This needle throttles the air that leaves a prosthetic knee's swing chamber. Air at up to 12 bar comes up through a 1.5 mm hole whose sharp upper edge is the seat and the datum; above it the bore is 4 mm, with a 2 mm outlet in its side 2.3 mm up. A small linear stepper moves the needle by 1.5 mm and is rated at 3 N. Its 3 mm plunger has an M2 thread 5 mm deep, and its end stands 5 mm above the seat when the valve is shut. The motor's nose ends 6.5 mm above the seat, round a 3.1 mm hole, and should serve as the open stop. The air is damp. Production is 1,200 a year.

At 12 bar the 1.5 mm seat pushes back with 1.2 × 1.77 = 2.1 N, within the stepper's 3 N, so the needle can close straight against the air.

A cone of 15 degrees a side meets the seat's edge at 1.5 mm diameter. It tapers to 0.7 mm over the 1.5 mm below, which is exactly the lift. Fully open, the tip stands level with the seat and frees about 1.4 of the hole's 1.8 mm², and the flow changes gradually all the way.

Above the cone a 2.3 mm shank leaves room for air to reach the side outlet. A 3.8 mm collar follows, with its top 5 mm above the seat. The plunger seats on it, and because it is wider than the motor's 3.1 mm hole it stops on the nose after 1.5 mm.

An M2 stud with a 1.5 mm relief neck screws into the plunger. Stainless 303 turns cleanly at this size and stands the damp.

The model, in build123d:

```python
"""Air needle."""

import math
from build123d import *

BODY_TOP = 66
NOSE_L = 4.5
SEAT_Z, SEAT_D, NEEDLE_BORE, NEEDLE_CONE, NEEDLE_LIFT, NEEDLE_STUD = 55, 1.5, 4, (15, 1.5), 1.5, (2, 4)


def turned(*points):
    """Half of a round piece, from (diameter, z) corners."""
    return Face(Wire.make_polygon([(d / 2, 0, z) for d, z in points]))


def stepped(z, *steps, bore=0):
    """Half of a shaft that starts at z: (diameter, z where it ends) for each step."""
    points = [(bore, z)]
    for d, end in steps:
        points += [(d, points[-1][1]), (d, end)]
    return turned(*points, (bore, points[-1][1]))


def rims(part, *places):
    """The round edges at each (diameter, z)."""
    return [e for e in part.edges().filter_by(GeomType.CIRCLE) if any(abs(2 * e.radius - d) < 1e-3 and (e.arc_center - Vector(0, 0, z)).length < 1e-3 for d, z in places)]


NEEDLE_COLLAR = BODY_TOP - NOSE_L - SEAT_Z - NEEDLE_LIFT

with BuildPart() as needle:
    angle, half = NEEDLE_CONE
    spread, (stud, length) = 2 * half * math.tan(math.radians(angle)), NEEDLE_STUD
    revolve(turned((0, -half), (SEAT_D - spread, -half), (SEAT_D + spread, half), (0, half)), Axis.Z)
    revolve(stepped(half, (SEAT_D + spread, NEEDLE_COLLAR - 1.5), (NEEDLE_BORE - 0.2, NEEDLE_COLLAR), (stud - 0.5, NEEDLE_COLLAR + 1), (stud, NEEDLE_COLLAR + length)), Axis.Z)
    chamfer(rims(needle, (stud, NEEDLE_COLLAR + length)), 0.25)

result = needle.part
```
